- Keeps a motor's three wires flat on a quadcopter's arm, out of the propeller above.
- Arm: flat top, 9 mm wide; it keeps its full section here, so it may not be drilled.
- Wires: 1.8 mm silicone-covered, side by side at 1.85 mm pitch, running along the arm's middle.
- They are already soldered at both ends when this part goes on.
- Loads: propeller wash and vibration only.
- Outdoors; it comes off when a broken arm is changed.
- Four per craft, 6,000 a year.

Since the wires are soldered first, the clip must go over them from above, so it is a hoop with an open underside. Since the arm can't be drilled, it is bonded on.

Nylon PA6 is tough in a thin wall, and 6,000 a year pay for a small mould.

The opening is 5.65 mm wide and 2.0 mm high. It holds three wires lying flat with a little play, so it does not pinch their soft covering. The wall is 0.8 mm and the hoop 3.6 mm long, with rounded corners.

The hoop's own edges would give little area for adhesive. Each side therefore stands on a foot of 8.5 × 1.6 mm, 1 mm high, running along the arm. Together the feet bond over about 27 mm². They span 8.85 mm, just inside the arm's 9 mm.

The part in CadQuery (millimetres):

```python
"""Wire clip."""

import cadquery as cq

WIRE_D = 1.8
WIRE_PITCH = 1.85
CLIP_W = 3.6
CLIP_WALL = 0.8
CLIP_FOOT = (8.5, 1.6, 1)
CLIP_INSIDE = (3 * WIRE_PITCH + 0.1, WIRE_D + 0.2)

inside, high = CLIP_INSIDE
opening = (
    cq.Workplane("XY")
    .box(CLIP_W, inside, high, centered=(True, True, False))
    .edges("|X and >Z")
    .fillet(0.4)
)
hoop = (
    cq.Workplane("XY")
    .box(CLIP_W, inside + 2 * CLIP_WALL, high + CLIP_WALL, centered=(True, True, False))
    .edges("|X and >Z")
    .fillet(0.4 + CLIP_WALL)
    .cut(opening)
)
feet = (
    cq.Workplane("XY")
    .rarray(1, inside + CLIP_FOOT[1], 1, 2)
    .rect(*CLIP_FOOT[:2])
    .extrude(CLIP_FOOT[2])
    .edges("|Z")
    .fillet(0.5)
)

result = hoop.union(feet)
```
